On each side of a robot, a brace must tie the upright of its rear frame to the deck in front, so that a shove on the frame doesn't rock it. Datum: the upright's rear face and the top of the robot's body, mm forward and mm up.

The upright is 28.6 deep and has M5 threads at 14.3 forward, 18 and 87 up. The deck's side flange is 27.7 high, flush with the upright's outer side, and has M5 threads at 57 and 91 forward, 16 up. A push of 130 N acts forward on the frame 549 up, half of it on each side. The brace is in view, at hand height for a child, and gets wet with disinfectant mist. Needed: 1,200 a year, the same piece left and right if possible.

All four threads lie in one plane, so a flat plate does the job, and turned over it serves the other side. It is laser cut from 1.9 mm DC01, tumbled to take off sharp edges and powder coated.

The hard case is at the deck: 65 N × 533 mm = 34.6 N·m on screws only 34 mm apart, or 1.0 kN on each. On 5 mm of screw and 1.9 mm of sheet that presses with 107 MPa, which the steel takes.

The outline follows the moment. It is 104 mm long at the foot and 97 mm high at the upright, and its top edge slopes down to 38 mm at the front. At the rear deck screw about 78 mm of height is left, and bending there is about 20 MPa. The lower edge stays 6 mm above the body. Corners are rounded to 2 and 4 mm, and the holes are 5.5 mm.

CAD program (build123d, mm):

```python
"""Side plate. Lies flat; x runs to the rear and y up from its lower rear corner, which lies at the upright's rear face, 6 above the body.
The places below are the robot's: to the rear from its middle, and up from the ground; the body's top is at 360."""

from build123d import *

SHEET = 1.9
CLEAR = {3: 3.4, 4: 4.5, 5: 5.5, 6: 6.6, 10: 11}  # ISO 273 clearance holes
REAR = 270
TUBE_D = 28.575
FRAME_Y = REAR - TUBE_D / 2
GUSSET = [(166, 366, 2), (REAR, 366, 2), (REAR, 463, 2), (236, 463, 4), (166, 404, 4)]
GUSSET_DECK, GUSSET_FRAME = [(179, 376), (213, 376)], [(FRAME_Y, 378), (FRAME_Y, 447)]
CUT = Mode.SUBTRACT


def outline(corners, plane=Plane.XY):
    """A sketch through corners (u, v) or (u, v, radius)."""
    if sum(a[0] * b[1] - a[1] * b[0] for a, b in zip(corners, corners[1:] + corners[:1])) < 0:
        corners = corners[::-1]
    with BuildSketch(plane) as sketch:
        Polygon(*[c[:2] for c in corners], align=None)
        for u, v, radius in [c for c in corners if len(c) > 2]:
            fillet(sketch.vertices().sort_by_distance((u, v, 0))[0], radius)
    return sketch.sketch


def circles(d, plane=Plane.XY, spots=((0, 0),)):
    with BuildSketch(plane) as sketch:
        with Locations(*spots):
            Circle(d / 2)
    return sketch.sketch


def rods(d, z0, z1, spots=((0, 0),), plane=Plane.XY, mode=Mode.ADD):
    extrude(circles(d, plane.offset(z0), spots), amount=z1 - z0, mode=mode)


def holes(d, z0, z1, spots=((0, 0),), plane=Plane.XY):
    rods(d, z0, z1, spots, plane, CUT)


y0, z0 = GUSSET[1][:2]
with BuildPart() as part:
    extrude(outline([(y - y0, z - z0, r) for y, z, r in GUSSET]), amount=SHEET)
    holes(CLEAR[5], 0, SHEET, [(y - y0, z - z0) for y, z in GUSSET_DECK + GUSSET_FRAME])

result = part.part
```
